- Lower half of a pneumatic control box on the handle beam of a lifting gripper.
- Datum: the centre of the beam's flat top, which is 60 mm wide over its corners. M4 threads lie at ±50 mm along the beam and ±18 mm across.
- A cover brings the front, top and rear walls, 130 mm apart outside along the beam. Its top is 285 mm wide across the beam and lies 102 mm above the datum.
- The cover has M4 nuts in flanges just inside both ends, 285.6 mm apart outside, 85 mm above the datum and ±25 mm along the beam.
- All valves and tubes are on the cover, about 2.5 kg with it. It must lift straight off without a tube being undone.
- Thumbs press on the cover all day; the hall is dusty.
- 40 a year.

The cover closes three sides, which leaves a floor and two ends. One strip of sheet with two bends gives all three, with no welds. It carries no valve, so lifting the cover bares everything.

I use 2 mm DC01, laser-cut, bent on the brake and powder-coated. The ends stand 286 mm apart inside, which gives the cover's top 0.5 mm on each side and its flanges 0.2 mm, before coating. They rise 102 mm, flush with that top. The floor is 130 mm long, like the cover, whose front and rear walls stand on it.

Four 5 mm holes in the floor match the beam's threads, and two in each end match the cover's nuts. The 1 mm of play over M4 takes up bending errors. The inside bend radius is 2 mm, equal to the sheet.

The four upper corners of the ends are rounded to 4 mm, like the outside of the cover's bends. Square corners would stand 1.7 mm proud of those bends and could scratch the operator's hands. For the same reason, the cut edges are deburred before bending.

The model, in CadQuery:

```python
"""Box tray. Floor and both sides; it carries no valve and no tube."""

import cadquery as cq

SIDES = (-1, 1)
BOX_L, BOX_W, BOX_H, BOX_T, BOX_R = 130, 286, 100, 2, 2
BOX_TOP = BOX_H + BOX_T
BOX_SCREWS, COVER_SCREW_X, COVER_SCREW_Z, COVER_HOLE = (100, 36), 25, 85, 5

BOX_SCREW_AT = [(sx * BOX_SCREWS[0] / 2, sy * BOX_SCREWS[1] / 2) for sx in SIDES for sy in SIDES]


def channel_block(width, height, radius, z):
    """A block along x with its two lower long edges rounded, standing on height z."""
    return (
        cq.Workplane("XY", origin=(0, 0, z))
        .box(BOX_L, width, height, centered=(True, True, False))
        .edges("|X and <Z")
        .fillet(radius)
    )


part = channel_block(BOX_W + 2 * BOX_T, BOX_TOP, BOX_R + BOX_T, 0).cut(
    channel_block(BOX_W, BOX_H, BOX_R, BOX_T)
)
part = part.edges("|Y and >Z").fillet(BOX_R + BOX_T)  # upper corners, flush with the cover's bends

floor_holes = (
    cq.Workplane("XY")
    .pushPoints(BOX_SCREW_AT)
    .circle(COVER_HOLE / 2)
    .extrude(BOX_TOP, both=True)
)
side_holes = (
    cq.Workplane("XZ")
    .pushPoints([(s * COVER_SCREW_X, COVER_SCREW_Z) for s in SIDES])
    .circle(COVER_HOLE / 2)
    .extrude(BOX_W, both=True)
)

result = part.cut(floor_holes).cut(side_holes)
```
